This piece closes the connection side of a floor-standing compressor cabinet and frames the recess where the user plugs in. Datum: middle of its lower edge, on the outer face; y runs into the cabinet.

- Cabinet outline: 450 mm wide, 630 mm high.
- Side panels and top cover begin at y = 28.4.
- M5 nuts in the side walls behind it: y = 17, heights 6 and 605, both sides. The upper ones sit in flat strips, height 596 to 626.
- A wall of the base lies directly behind its lowest 25 mm.
- The recess lining is welded on behind an opening from x = -210 to 210, height 323.5 to 615.
- Two water ports, hexagons 24 mm across flats, pass through at x = -141 and -191, height 45.5.
- Hands touch its edges. Indoor use, no load but its own handling.
- The cabinet holds 200 V equipment. This piece is earthed through its screwed seats, which must be bare metal.
- The works' tumbler is too small for a piece of this size.
- 1,200 a year.

A large, unloaded guard with exact openings suits 1.5 mm DC01, laser cut, folded and powder coated. Three flanges, 28 mm deep, run along the top and both sides and leave a 0.4 mm seam to the neighbouring panels. The lower edge stays flat, because the base's wall backs it.

Only 15 mm of face remains beside and above the opening. The flanges, and later the welded lining, stiffen those strips. Four 5.5 mm holes in the side flanges take the M5 screws, so none shows on the face. On the inside of the side flanges, the lowest 26 mm and the stretch from height 595 to 627 are masked from the powder, because the coat would cut the piece off from earth. Each seat is bare over its whole area, since powder left round a hole would hold the metal about 0.08 mm off the flat wall behind.

A 24 mm hexagon measures 27.7 mm over its corners, so the water holes are 30 mm and clear it by 1.1 mm all round.

Since the blank doesn't fit the tumbler, its edges are brushed flat on both faces before bending, to a 0.3 mm break. The back of the recess opening stays sharp for the weld, and so do the corner seams.

CAD program (CadQuery, mm):

```python
"""Rear frame."""

import cadquery as cq

SIDES = (-1, 1)
CLEAR = {3: 3.4, 4: 4.5, 5: 5.5, 6: 6.6, 8: 9.5}  # clearance holes
WIDTH = 450
HEIGHT = 630
SKIRT_Z = 56.5
SHEET, SHEET_BEND, SEAM = 1.5, 1.5, 0.4
KNEE = SHEET + SHEET_BEND
EDGE_BREAK = 0.3  # of cut edges that a hand meets; blanks too large for the tumbler are deburred by brush on both faces
HALF = WIDTH / 2
REAR_FLANGE = 28
RECESS_HALF = 210
RECESS_SILL = 323.5
RECESS_HEAD = 615
SCREW_LOW = 6
SCREW_TOP = 605
REAR_SCREW_Y = 17
WATER_IN_X, WATER_OUT_X, WATER_Z, WATER_HOLE = -141, -191, 102, 30


def end_panel(flange, screw_y):
    """A face with flanges at the top and sides, toward +y. Origin at the middle of its lower edge."""
    ear = SHEET_BEND - SEAM / 2
    # the face with its side flanges
    panel = (
        cq.Workplane("XY")
        .moveTo(-HALF, flange)
        .lineTo(-HALF, KNEE)
        .tangentArcPoint((KNEE, -KNEE))
        .lineTo(HALF - KNEE, 0)
        .tangentArcPoint((KNEE, KNEE))
        .lineTo(HALF, flange)
        .lineTo(HALF - SHEET, flange)
        .lineTo(HALF - SHEET, KNEE)
        .tangentArcPoint((-SHEET_BEND, -SHEET_BEND))
        .lineTo(KNEE - HALF, SHEET)
        .tangentArcPoint((-SHEET_BEND, SHEET_BEND))
        .lineTo(SHEET - HALF, flange)
        .close()
        .extrude(HEIGHT - KNEE)
    )
    # the face with its top flange
    top = (
        cq.Workplane("YZ", origin=(KNEE - HALF, 0, 0))
        .moveTo(flange, HEIGHT)
        .lineTo(KNEE, HEIGHT)
        .tangentArcPoint((-KNEE, -KNEE))
        .lineTo(0, 0)
        .lineTo(SHEET, 0)
        .lineTo(SHEET, HEIGHT - KNEE)
        .tangentArcPoint((SHEET_BEND, SHEET_BEND))
        .lineTo(flange, HEIGHT - SHEET)
        .close()
        .extrude(WIDTH - 2 * KNEE)
    )
    panel = panel.union(top)
    # ears widen the flanges past the bends
    panel = panel.union(
        cq.Workplane("XY")
        .box(WIDTH - 2 * SEAM, flange - KNEE, SHEET, centered=(True, False, False))
        .translate((0, KNEE, HEIGHT - SHEET))
    )
    for side in SIDES:
        panel = panel.union(
            cq.Workplane("XY")
            .box(SHEET, flange - KNEE, ear, centered=(True, False, False))
            .translate((side * (HALF - SHEET / 2), KNEE, HEIGHT - KNEE))
        )
    screws = (
        cq.Workplane("YZ")
        .pushPoints([(screw_y, h) for h in (SCREW_LOW, SCREW_TOP)])
        .circle(CLEAR[5] / 2)
        .extrude(WIDTH, both=True)
    )
    return panel.cut(screws)


def break_edges(part, size):
    """Breaks the cut edges on both faces of the sheet, except at the screw holes, in the corner seams and round the back of the recess's opening, where the reveals are welded on."""
    rims = part.faces("<Z or >Y").edges().filter(lambda e: e.Length() > 1.2 * SHEET)
    top_ends = part.faces(">Z").edges("|Y")
    side_ends = part.faces("<X or >X").edges("|Y").edges(">Z")
    recess = part.faces("<Y").edges(
        cq.selectors.BoxSelector(
            (-RECESS_HALF - SEAM, -SEAM, RECESS_SILL - SEAM),
            (RECESS_HALF + SEAM, SEAM, RECESS_HEAD + SEAM),
        )
    )
    water = part.edges("%CIRCLE").filter(lambda e: e.radius() > CLEAR[8])
    edges = [e for group in (rims, top_ends, side_ends, recess, water) for e in group.vals()]
    return part.newObject(edges).chamfer(size)


part = end_panel(REAR_FLANGE, REAR_SCREW_Y)
part = part.cut(
    cq.Workplane("XZ")
    .center(0, (RECESS_SILL + RECESS_HEAD) / 2)
    .rect(2 * RECESS_HALF, RECESS_HEAD - RECESS_SILL)
    .extrude(-SHEET)
)
part = part.cut(
    cq.Workplane("XZ")
    .pushPoints([(x, WATER_Z - SKIRT_Z) for x in (WATER_IN_X, WATER_OUT_X)])
    .circle(WATER_HOLE / 2)
    .extrude(-SHEET)
)

result = break_edges(part, EDGE_BREAK)
```
